Chaff and rain reach the side of a ball bearing before they reach its rubber seal. I want a shield that turns with the shaft, throws most of it off and leaves only a narrow gap.

From the plane of the balls:

- The turning inner ring is 52 mm h6, and free from 10.5 to 18 mm. The shield must hold on here without damaging the ring.
- The fixed outer ring ends at 10.5 mm, with a mouth of 72.4 mm diameter.
- The fixed seal's outer face is at 9.3 mm. Near the shaft its lip, as fitted, reaches about 10.2 mm, and it must be free to lift outward when old grease escapes.

Nothing should stand out where it can be knocked when the bearing is handled. Speed is 1,500 r/min. One goes on each side of the bearing, 200,000 a year in all.

For a light spinning shield at this number, 0.6 mm DC01 strip is right: blanked, then dished and flanged in one stroke, and blackened against rust.

The rim is 71.6 mm across and lies inside the outer ring's mouth, 0.4 mm from it and flush with its face, so it is hard to knock. Behind it 0.6 mm is left to the seal. Toward the shaft the disc rises 1 mm, which gives the lip about 0.7 mm of room to lift.

A collar holds it by press fit alone. Its bore is 51.9 mm, within 0.06 either way, so even the loosest pair is about 0.02 mm tight. The collar is turned outward, away from the lip, and ends at 16 mm. Past the bend it has 3.3 mm of straight grip.

The part in OpenSCAD (millimetres):

```openscad
// Flinger.

$fn = 180;

OUTER_W = 21;
MOUTH_R = 36.2;
INNER_D = 52;
FLINGER_R = MOUTH_R - 0.4;
FLINGER_T = 0.6;
FLINGER_BEND = 1.2;
FLINGER_Z = OUTER_W / 2 - FLINGER_T;  // the press tool stops on the outer ring's face and leaves the rim flush with it
DISH_RISE = 1;  // the raised middle leaves room for the seal's lip
DISH_R0 = 30;
DISH_R1 = 32.5;
COLLAR_Z = 16;  // the collar is turned outward, away from the lip
COLLAR_GRIP = 0.1;
BEND_STEPS = 24;

// The flinger's section from collar to rim, in the surface that is lift outside its inner face.
function flinger_face(lift) =
    let (
        collar = (INNER_D - COLLAR_GRIP) / 2 + lift,
        floor_z = FLINGER_Z + DISH_RISE + lift,
        shift = lift * tan(atan2(DISH_RISE, DISH_R1 - DISH_R0) / 2),
        bend = FLINGER_BEND + FLINGER_T - lift
    )
    concat(
        [[collar, COLLAR_Z]],
        [for (i = [0 : BEND_STEPS])
            let (a = 180 + 90 * i / BEND_STEPS)
            [collar + bend + bend * cos(a), floor_z + bend + bend * sin(a)]],
        [
            [DISH_R0 + shift, floor_z],
            [DISH_R1 + shift, FLINGER_Z + lift],
            [FLINGER_R, FLINGER_Z + lift]
        ]
    );

module flinger() {
    inner = flinger_face(0);
    outer = flinger_face(FLINGER_T);
    rotate_extrude()
        polygon(concat(inner, [for (i = [len(outer) - 1 : -1 : 0]) outer[i]]));
}

flinger();
```
